An unmanned aircraft of 1.4 kg steers in pitch and roll by a moving flap on each half of its rear wing. Design the right-hand one. Measure from the inner end of the hinge line, outward along it and aft from it.

- It continues the wing's section: about 13 mm thick at the hinge line, 3 mm at the trailing edge.
- The wing behind the hinge line is 46 mm deep at the inner end and 37 mm at the tip, 275 mm further out. The hinge line runs 6.4° forward going outward. It lies 5.7 mm below the wing's upper face at the inner end and 7 mm at the tip.
- The wing's rear face stands 0.9 mm ahead of the hinge line.
- Three pin hinges at 15, 140 and 260 mm have round shanks of 2.4 mm that reach 13 mm aft.
- A control horn at 32 mm has a foot 22 × 6 mm, from 8 to 30 mm aft. Its rod pulls with up to 14 N, 26 mm below the hinge line.
- Travel is ±20°. Yearly need: 1,000.

A flap behind the balance point should be light, and 14 N at the rod is a small load. Solid foam of 150 g/l does it: about 272 × 41 × 8 mm, or 13 g. It is thin enough that a hollow would save little and cost a second piece to close it.

The nose starts 0.8 mm behind the hinge line with a flat 2 mm high. From there it is bevelled by 25° above and below. That leaves 5° in hand at the full 20° of travel.

Three round-bottomed grooves, 2.5 mm wide, take the hinge shanks. A pocket of 22.1 × 6.1 mm takes the horn's foot, so the rod's pull spreads over the foot and does not tear out a screw. Grooves and pocket all open downward. The mould forms them without slides, and hinges and horn are laid in with glue from one side.

CAD program (FreeCAD, mm):

```python
"""Elevon right.

X runs forward, Y to the aircraft's left, Z up, from the middle of the tilt shaft in the rear wing.
The inner end of the hinge line is at (-143.8, -40, -4).
"""

import FreeCAD as App
import Part
from FreeCAD import Vector
from math import copysign, radians, sqrt, tan

RIGHT = -1
DRAFT = 0.6  # for injection mouldings; this foam part does not use it
FRONT_X, REAR_X, PIVOT_Z = 758, 396, 170
TIPS_Y = {FRONT_X: 275, REAR_X: 315}  # the longer rear wing brings the neutral point behind the weight
GAP = 0.4  # round hatches and wing blocks
HATCH_X = (444, 600)
BLOCKS_X = {FRONT_X: (HATCH_X[1] + GAP, 790), REAR_X: (253, HATCH_X[0] - GAP)}  # where each wing carries the fuselage's back
GLUE = 0.05
ROOT_Y = 40
WINGS = {
    FRONT_X: ((20, -1, -156, -8, 15.5, 10.5), (15, -1, -93, 4, 11.5, 10.7)),
    REAR_X: ((45, -2, -190, -7, 15.5, 10), (28, 0, -150, -5, 13, 9.2)),
}
TRAILING_T = 3
HINGE_Z, HINGE_SWEEP = PIVOT_Z - 4, 6.4
HINGE_GAP = 0.8
ELEVON_BEVEL = 25
HINGES_AT, HINGE_D, HINGE_L = (15, 140, 260), 2.4, 13
HORN_AT = 32
HORN_FOOT = (-30, -8, -2)  # from x, to x, top


def lean(depth, angle=DRAFT):
    """What a drafted wall loses over a depth."""
    return depth * tan(radians(angle))


def slab(x, y, z):
    """The box between three pairs of coordinates."""
    low, high = zip(*(sorted(pair) for pair in (x, y, z)))
    return Part.makeBox(*(b - a for a, b in zip(low, high)), Vector(*low))


def naca(share):
    """Thickness of a four-digit NACA section along its chord, 1 at the thickest."""
    return (0.2969 * sqrt(share) - 0.126 * share - 0.3516 * share**2 + 0.2843 * share**3 - 0.1036 * share**4) / 0.1


def foil_point(foil, share, face):
    """x, z on the upper (1) or lower (-1) face of a wing section, or on its chord (0)."""
    nose_x, nose_z, tail_x, tail_z, above, below = foil
    rise = (above if face > 0 else below) * naca(share) + TRAILING_T / 2 * share
    return nose_x + (tail_x - nose_x) * share, nose_z + (tail_z - nose_z) * share + face * rise


def foil_at(wing, y):
    share = max(abs(y) - ROOT_Y, 0) / (TIPS_Y[wing] - ROOT_Y)
    return [a + (b - a) * share for a, b in zip(*WINGS[wing])]


def foil_wire(foil, y):
    """A whole section at y: one curve from the trailing edge round the nose and back."""
    steps = range(-14, 15)
    points = []
    for k in steps:
        x, z = foil_point(foil, (k / 14) ** 2, copysign(1, k))
        points.append(Vector(x, y, z))
    curve = Part.BSplineCurve()
    curve.interpolate(Points=points, Parameters=[float(k) for k in steps])
    return Part.Wire([curve.toShape(), Part.makeLine(points[-1], points[0])])


def wing_skin(wing):
    stations = (-TIPS_Y[wing], -ROOT_Y, ROOT_Y, TIPS_Y[wing])
    return Part.makeLoft([foil_wire(foil_at(wing, y), y) for y in stations], True, True)


def trench(y, radius, length):
    """A round-bottomed groove along X, from x = 0, that opens downward."""
    left, right = Vector(0, y - radius, 0), Vector(0, y + radius, 0)
    down = Vector(0, 0, -30)
    profile = Part.Wire([
        Part.Arc(left, Vector(0, y, radius), right).toShape(),
        Part.makeLine(right, right + down),
        Part.makeLine(right + down, left + down),
        Part.makeLine(left + down, left),
    ])
    return Part.Face(profile).extrude(Vector(length, 0, 0))


def hinge_frame(side):
    """An elevon's frame, about the rear tilt shaft: it starts at the root, and the elevon lies toward side * Y."""
    return App.Placement(
        Vector(BLOCKS_X[REAR_X][0] - HINGE_GAP - REAR_X, side * ROOT_Y, HINGE_Z - PIVOT_Z),
        App.Rotation(Vector(0, 0, 1), -side * HINGE_SWEEP),
    )


def hinge_groove(side, at, way):
    """Takes a hinge's shank in the wing (1) or the elevon (-1) from below."""
    groove = trench(side * at, HINGE_D / 2 + GLUE, way * (HINGE_L + 0.5))
    return groove.transformed(hinge_frame(side).toMatrix())


def elevon_form(side):
    """About the rear tilt shaft."""
    back = -HINGE_GAP
    # bevelled nose
    outline = [(back, -1), (back, 1), (back - lean(14, ELEVON_BEVEL), 15), (-70, 15), (-70, -15), (back - lean(14, ELEVON_BEVEL), -15)]
    points = [Vector(x, side * 2, z) for x, z in outline]
    envelope = Part.Face(Part.makePolygon(points + points[:1])).extrude(Vector(0, side * TIPS_Y[REAR_X], 0))
    form = wing_skin(REAR_X).common(envelope.transformed(hinge_frame(side).toMatrix()))
    return form.cut(slab((-220, 0), (-ROOT_Y - 3, ROOT_Y + 3), (-30, 30)))


def elevon_hollows(side):
    """The hinges' grooves and the horn's pocket."""
    start, end, top = HORN_FOOT
    pocket = slab((start - GLUE, end + GLUE), (side * HORN_AT - 3 - GLUE, side * HORN_AT + 3 + GLUE), (top, -20))
    return [pocket.transformed(hinge_frame(side).toMatrix()), *(hinge_groove(side, at, -1) for at in HINGES_AT)]


side = RIGHT

elevon = elevon_form(side)
for hollow in elevon_hollows(side):
    elevon = elevon.cut(hollow)

result = elevon.removeSplitter()
Part.show(result)
```
